The feeders of a circular knitting machine hang from a crown, which stands on three posts. Please design the post.

It stands on a 10 mm steel plate with a 21 mm hole; below that the bed has an M20 thread, 34 mm deep. The crown's underside is 800 mm above the plate. An M16 screw or stud comes down through the crown and reaches 25 mm into the post.

Bought belt tensioners and an air regulator clamp round the post with 45 mm clips. The regulator sits 120 to 180 mm up, the tensioners from 600 mm upward. A tensioner pulls with about 100 N on an arm of 170 mm.

The crown and what it carries weigh 340 kg. Allow 300 N sideways from somebody leaning on it. The posts stand in view, in warm air full of lint, and are handled daily. 360 a year.

The clips fix the diameter at 45 mm, so I use bright C45 bar of that size, turned at both ends and chromed. Chrome keeps a handled surface free of rust.

The weight is small: 340 x 9.81 / 3 = 1.1 kN a post. Sway matters more. Held at both ends, each post takes 100 N and gives 100 x 800³ / (12 x 210,000 x 201,000) = 0.1 mm.

An M20 stud, 40 mm long and in one piece with the post, passes the plate and enters the bed by 30 mm. A relief under the shoulder lets the shoulder seat flat. The top has an M16 thread for the crown's screw.

A cross hole takes a bar for tightening. A 10 mm hole would be too small: pushed at one end with 120 N m, a 10 mm bar sees 120,000 / 98 = 1,220 MPa and bends. So the hole is 16.5 mm, for a 16 mm bar of C45, which sees 120,000 / 402 = 300 MPa and holds. With 120 N m the stud pulls 120 / (0.2 x 0.02) = 30 kN, or 145 MPa in its 16.25 mm relief. That also holds against the tensioner's 17 N m of twist. The hole is at mid-height: clear of the clips, and where sway bends the post least.

CAD program (build123d, mm):

```python
"""Post."""

from math import radians, tan
from build123d import *

COARSE = {3: 0.5, 4: 0.7, 5: 0.8, 6: 1, 8: 1.25, 10: 1.5, 12: 1.75, 16: 2, 20: 2.5}
BED_Z1 = 1270
POST_D = 45
POST_FOOT_T = 10
CROWN_Z = 2080
POST_H = CROWN_Z - BED_Z1 - POST_FOOT_T
POST_STUD = (20, 40, 35)
POST_THREAD = (16, 34)
UP = (0, 0, 1)
DOWN = (0, 0, -1)
LEFT = (0, 1, 0)
CUT = Mode.SUBTRACT
STANDING = (Align.CENTER, Align.CENTER, Align.MIN)


class Drilling:
    """Like holes, drilled from their points in one direction."""

    def __init__(self, points, direction, d, depth, pitch=None, counterbore=None, fit=False):
        self.points, self.direction, self.d, self.depth = points, direction, d, depth
        self.pitch, self.counterbore, self.fit = pitch, counterbore, fit


def way(place, direction):
    return tuple((place * Pos(*direction)).position - place.position)


def aim(point, direction):
    """A place whose z axis points that way; its x axis points up if z lies level."""
    return Plane(point, x_dir=UP if abs(direction[2]) < 1e-9 else None, z_dir=direction).location


def outline(corners, plane=Plane.XY):
    """A sketch through corners (u, v) or (u, v, radius)."""
    clockwise = sum((b[0] - a[0]) * (b[1] + a[1]) for a, b in zip(corners, corners[1:] + corners[:1])) > 0
    with BuildSketch(plane) as sketch:
        Polygon(*[c[:2] for c in corners[::-1 if clockwise else 1]], align=None)
        for u, v, radius in (c for c in corners if len(c) == 3):
            fillet(sketch.vertices().sort_by_distance((u, v, 0))[0], radius)
    return sketch.sketch


def rectangle(u0, u1, v0, v1, radius=0):
    return [(u, v, radius) if radius else (u, v) for u, v in ((u0, v0), (u1, v0), (u1, v1), (u0, v1))]


def turned(corners, mode=Mode.ADD, at=Location(), arc=360):
    """Revolves corners (r, z) about the z axis of a place."""
    revolve(at * outline(corners, Plane.XZ), Axis(at.position, way(at, UP)), arc, mode=mode)


def steps(z, *stages, bore=0):
    """The profile of a stepped round piece that starts at z: (diameter, up to z) for each step."""
    corners = [(bore / 2, z)]
    for d, top in stages:
        corners += [(d / 2, z), (d / 2, top)]
        z = top
    return corners + [(bore / 2, z)]


def pins(points, direction, d, length, mode=Mode.ADD):
    with Locations(*[aim(p, direction) for p in points]):
        Cylinder(d / 2, length, align=STANDING, mode=mode)


def holes(points, direction, d, depth):
    pins(points, direction, d, depth, CUT)


def tapped(points, direction, d, depth, pitch=None, counterbore=None):
    return Drilling(points, direction, d, depth, pitch or COARSE[d], counterbore)


def drill(table, pointed=False):
    for row in table:
        holes(row.points, row.direction, row.d, row.depth)
        if row.counterbore:
            holes(row.points, row.direction, *row.counterbore)
        for point in row.points if pointed else ():
            r = (row.d - (row.pitch or 0)) / 2
            turned([(0, row.depth), (r, row.depth), (0, row.depth + r * tan(radians(20)))], CUT, aim(point, row.direction))


def contour(z, *stages):
    """The outside or the bore of a stepped round piece that starts at z: (diameter, up to z) for each step."""
    return steps(z, *stages)[1:-1]


def thread_relief(d, pitch, shoulder=0):
    return rectangle(d / 2 - 0.75 * pitch, d / 2, shoulder - 2 * pitch, shoulder)


def studded(stud, d, height):
    """The outside of a rod that stands on z = 0, with a threaded stud below."""
    size, length, _ = stud
    return [(size / 2 - COARSE[size], -length), *contour(COARSE[size] - length, (size, 0), (d, height))]


def shaft_section(outside):
    return [(0, outside[0][1]), *outside, (0, outside[-1][1])]


def tommy_hole(d, z, size=10):
    return [Drilling([(0, -d / 2, z)], LEFT, size, d)]


with BuildPart() as p:
    turned(shaft_section(studded(POST_STUD, POST_D, POST_H)))
    turned(thread_relief(POST_STUD[0], COARSE[POST_STUD[0]]), CUT)
    drill([tapped([(0, 0, POST_H)], DOWN, *POST_THREAD)], pointed=True)
    drill(tommy_hole(POST_D, POST_H / 2, 16.5))  # for a 16 bar

result = p.part
```
